We need a backstop behind the front bumper of a 90 kg indoor robot. The bumper is foam on a thin plastic ledge, and the ledge must not take a blow alone. Datum: the top of the 4 mm steel floor plate, at the midpoint between the drive wheels. The plate's front edge lies 275.5 mm ahead. It is 459 mm wide with 80 mm corner radii, and its sides run straight back to 135 mm ahead of the datum. The ledge's inner face stands 276.2 mm ahead at 20 mm above the plate, and slightly further forward lower down. At the sides it stands 239.2 mm from the middle at that height. The ledge is part of a cover that narrows behind it to 230.2 mm from the middle inside, and that slides off forward past the hoop. The bumper's middle is 12.5 mm above the plate. Reckon with 4 J, the robot at 0.3 m/s, arriving as about 400 N. Dry indoor use, 150 a year.

The blow has to pass from the ledge into the floor plate close to where it lands, so the hoop follows the plate's front edge all the way round. It is 3 x 20 mm flat bar in S235, the plate's own kind of steel, so that it can be stitch welded to it. Two bends of 80 mm outer radius make it; it needs no tool of its own for 150 a year. In front it stands 0.7 mm behind the ledge at its top edge, so the ledge bends very little before it is backed. Along the legs the gap is 9.7 mm, since the narrow part of the cover has to pass them, and round each bend it grows from the one to the other: 2.5 mm at the middle of the bend, over 9 mm where the leg begins. As the cover is drawn, its bare ledge takes a blow there alone until it has bent that far, and a wider hoop would stop the cover from sliding off. Before the robot is built, the cover's designer must therefore bond an ABS strip 8 mm thick and 20 mm high inside the ledge beside each leg, level with the bar, which leaves 1.7 mm at the bar's top edge. The strip is to run on round the bend to just past the middle, thinned there from 8 mm to 1 mm so that it stays 1 to 2 mm clear of the bar. It lies wholly outside the hoop, so the cover still slides off forward.

At 20 mm high it reaches past the bumper's middle. The ledge leans away lower down, so it meets the bar at its top edge. If 400 N at 20 mm spreads over 100 mm of bar, the root sees 8,000 N mm on 100 x 3²/6 = 150 mm³, or 53 MPa. The stitches see more. They are 3 mm fillets from inside, with a throat of 2.1 mm, 30 mm long and 20 mm apart. That puts 60 mm of weld in each 100 mm: 60 x 2.1²/6 = 44 mm³, or 181 MPa, against the 235 MPa at which the steel yields. The legs end where the plate's straight sides end, 135 mm ahead of the datum. The hoop is powder coated together with the plate.

The model, in FreeCAD:

```python
"""Bumper hoop. Stitch welded to the floor plate's front edge; a blow on the bumper goes through the cover's ledge into it."""

import math

import FreeCAD as App
import Part
from FreeCAD import Vector

WALL = 3
BASE_W = 466
BASE_L = 540
LEDGE_OUT = 9
HOOP = (3, 20)
HOOP_R = 80
HOOP_GAP = 0.5
HOOP_END = -135
HOOP_X, HOOP_Y = BASE_W / 2 - WALL - HOOP_GAP, -BASE_L / 2 - LEDGE_OUT + WALL + HOOP_GAP


def nose(inset=0):
    """The outline of the hoop, just inside the front ledge."""
    x, y, r = HOOP_X - inset, HOOP_Y + inset, HOOP_R - inset
    mid = r * (1 - math.sqrt(0.5))
    left_end, left = Vector(-x, HOOP_END, 0), Vector(-x, y + r, 0)
    front_left, front_right = Vector(-x + r, y, 0), Vector(x - r, y, 0)
    right, right_end = Vector(x, y + r, 0), Vector(x, HOOP_END, 0)
    outline = [
        Part.LineSegment(left_end, left),
        Part.Arc(left, Vector(-x + mid, y + mid, 0), front_left),
        Part.LineSegment(front_left, front_right),
        Part.Arc(front_right, Vector(x - mid, y + mid, 0), right),
        Part.LineSegment(right, right_end),
        Part.LineSegment(right_end, left_end),
    ]
    return Part.Face(Part.Wire([edge.toShape() for edge in outline]))


height = Vector(0, 0, HOOP[1])
hoop = nose().extrude(height).cut(nose(HOOP[0]).extrude(height))

result = hoop
Part.show(result)
```
